This piece joins a robot's upper arm tube to the elbow joint's housing. Take the housing's rim face as z = 0, with the tube on the plus side.

The rim has a bore of Ø166, 27 mm deep, and an outside of Ø181. Twelve M6 × 20 countersunk screws come in radially at z = −14, the first at 15°. An O-ring of 1.5 mm cord lies in the bore's bottom corner and must be squeezed. The aluminium tube is Ø160 outside, and its end is bored to Ø151 for 46 mm.

The arm beyond puts up to 900 N m of bending through the joint and, with the wrist turned outward, about 200 N m of twist. Keep 100 mm free inside for cables and a hose. Coolant splashes it. Quantity: 200 a year.

Everything here is round and concentric, so it is turned, from 6061, which expands like the aluminium tube.

On the tube's side, a Ø150.8 sleeve 45 mm long leaves a 0.1 mm glue gap. At 900 N m the bond sees about 900,000 / (π × 75.4² × 45) = 1.1 MPa, low for structural epoxy. Two 6 mm dowels, 20° either side of one line, fix the angle and back up the glue.

On the housing's side, the Ø165.88 spigot has a wall of about 21 mm, enough for M6 threads 14.5 mm deep. Its 45° nose presses the O-ring into the corner, and the nose's end is rounded to 0.5 mm so that it can't pinch the ring.

A Ø180 flange, 6 mm thick, seats on the rim. The spigot is 26.8 mm long, so 0.2 mm stays free under it and the flange always lands first. The smallest bore is Ø124.

The part in CadQuery (millimetres):

```python
"""Upper end ring."""

import math
import cadquery as cq

RIM_PLAY = 0.12
GLUE = 0.1
PRESS = 0.02
NOSE = 2.1
NOSE_ROOM, NOSE_ROUND = 0.2, 0.5  # under an end ring's nose, whose flange seats on the rim, and the radius of the edge that enters the O-ring

# The rim of a link: a spigot enters it and is held by radial screws under a band.
SEAT = 181
BAND_WIDE = 30
BORE = 166
DEEP = 27
SCREW = (6, 20, 12)  # thread, length, count

UPPER_TUBE = 160
TUBE_WALL, END_WALL, SLEEVE = 5, 4.5, 45  # the tubes' ends are bored for their sleeves
BOND_DOWEL, BOND_SPREAD = (6, 12), 20  # two dowels clock each bonded sleeve and back up its bond, in holes reamed through both once it has cured; they lie on the far side
UPPER_RING = (180, 6)
COARSE = 1
TAP_DRILL = 5
SUNK = 0.5


def chamfered(points):
    """An outline whose corners may carry a chamfer as a third number."""
    out = []
    for before, point, after in zip([points[-1], *points], points, [*points[1:], points[0]]):
        if len(point) == 2:
            out.append(point)
            continue
        for other in (before, after):
            share = point[2] / math.dist(point[:2], other[:2])
            out.append((point[0] + (other[0] - point[0]) * share, point[1] + (other[1] - point[1]) * share))
    return out


# A spigot for the housing, a flange, and a sleeve that is bonded into the tube; only the flange shows.
d, thick = UPPER_RING
spigot, sleeve = (BORE - RIM_PLAY) / 2, UPPER_TUBE / 2 - END_WALL - GLUE
bore = UPPER_TUBE / 2 - 2 * TUBE_WALL
room, end = BORE / 2 - 21, NOSE_ROOM - DEEP
outline = [
    (room, end, 1),
    (spigot, end, NOSE - NOSE_ROOM),
    (spigot, 0),
    (d / 2, 0, 0.3),
    (d / 2, thick, thick / 2),
    (sleeve, thick),
    (sleeve, thick + SLEEVE, 1),
    (bore, thick + SLEEVE, 0.5),
    (bore, thick),
    (room, thick - bore + room),
]

result = (
    cq.Workplane("XZ")
    .polyline(chamfered(outline))
    .close()
    .revolve(360, (0, 0, 0), (0, 1, 0))
    .faces("<Z")
    .edges(cq.selectors.RadiusNthSelector(-1))
    .fillet(NOSE_ROUND)
)

# The threads in the spigot
m, length, count = SCREW
wall = (SEAT - BORE) / 2
thread_depth = length + SUNK - wall + 1.5 * COARSE
screw_plane = cq.Workplane("YZ", origin=(BORE / 2, 0, -min(BAND_WIDE, DEEP + 1) / 2))
screw_hole = (
    screw_plane.circle(m / 2)
    .extrude(-thread_depth)
    .union(screw_plane.circle(TAP_DRILL / 2).extrude(-thread_depth - 2 * COARSE))
)
for i in range(count):
    result = result.cut(screw_hole.rotate((0, 0, 0), (0, 0, 1), 360 * (i + 0.5) / count))

# For the pressed dowels in the sleeve
dowel_depth = BOND_DOWEL[1] - END_WALL
dowel_hole = (
    cq.Workplane("YZ", origin=(sleeve - dowel_depth, 0, thick + SLEEVE / 2))
    .circle((BOND_DOWEL[0] - PRESS) / 2)
    .extrude(dowel_depth + 0.2)
)
for turn in (-BOND_SPREAD, BOND_SPREAD):
    result = result.cut(dowel_hole.rotate((0, 0, 0), (0, 0, 1), 180 + turn))
```
